When setting up a cam indexer, the fitter turns its input by hand with a spanner, and the shaft's free end needs something to grip. The shaft is 16 mm in diameter and projects 9 mm beyond the hub of a timing disc, whose face is the datum. One side of the shaft is flat, 7 mm from its axis. In that flat, 4.5 mm from the datum, is a pit of 4.2 mm diameter, 1.8 mm deep. Turning takes up to 10 N m. Afterwards the part stays on and spins at up to 60 rpm, in a dry hall. Fifty are wanted a year.

The shaft's stub is too short for a spanner, so the sleeve extends it. It is 22 mm across and 20 mm long, turned from C45 and zinc plated.

The 16.03 mm bore stops at 9.5 mm, just past the shaft's end. Beyond that the sleeve is solid, and there I mill two flats, 17 mm across and 9 mm long. Over the bore, such flats would leave a wall of only 0.5 mm.

An M4 set screw at 4.5 mm enters the shaft's pit and so carries the torque in shear, not by friction. At 7 mm radius, 10 N m puts 1,430 N on the screw, about 185 MPa on its 7.8 mm² core. That is modest for a hardened set screw. It also keeps the sleeve from walking off the shaft.

The model, in CadQuery:

```python
"""Hand sleeve. Its flats take a spanner, to turn the cams by hand when setting up."""

import cadquery as cq

INPUT_D = 16
INPUT_ENDS = (-103, 84)
DISC_X = 66
DISC_L = 9
SLEEVE_OD, SLEEVE_L, SLEEVE_FLATS, SLEEVE_FLAT_L, SLEEVE_SCREW_Z = 22, 20, 17, 9, 4.5
CHAMFER = 0.5

SLEEVE_SEAT = INPUT_ENDS[1] - DISC_X - DISC_L + 0.5
OUTER_R = SLEEVE_OD / 2
BORE_R = (INPUT_D + 0.03) / 2
SLEEVE_OUTLINE = [
    (OUTER_R - CHAMFER, 0),
    (OUTER_R, CHAMFER),
    (OUTER_R, SLEEVE_L - CHAMFER),
    (OUTER_R - CHAMFER, SLEEVE_L),
    (0, SLEEVE_L),
    (0, SLEEVE_SEAT),
    (BORE_R, SLEEVE_SEAT),
    (BORE_R, CHAMFER),
    (BORE_R + CHAMFER, 0),
]

sleeve = cq.Workplane("XZ").polyline(SLEEVE_OUTLINE).close().revolve(360, (0, 0, 0), (0, 1, 0))

# spanner flats
flat_x = (SLEEVE_FLATS + SLEEVE_OD) / 2
sleeve = (
    sleeve.faces(">Z")
    .workplane(origin=(0, 0, SLEEVE_L))
    .pushPoints([(flat_x, 0), (-flat_x, 0)])
    .rect(SLEEVE_OD, SLEEVE_OD)
    .cutBlind(-SLEEVE_FLAT_L)
)

# screw hole, through one wall
screw_hole = cq.Workplane("YZ").center(0, SLEEVE_SCREW_Z).circle(4 / 2).extrude(SLEEVE_OD / 2)
sleeve = sleeve.cut(screw_hole)

result = sleeve
```
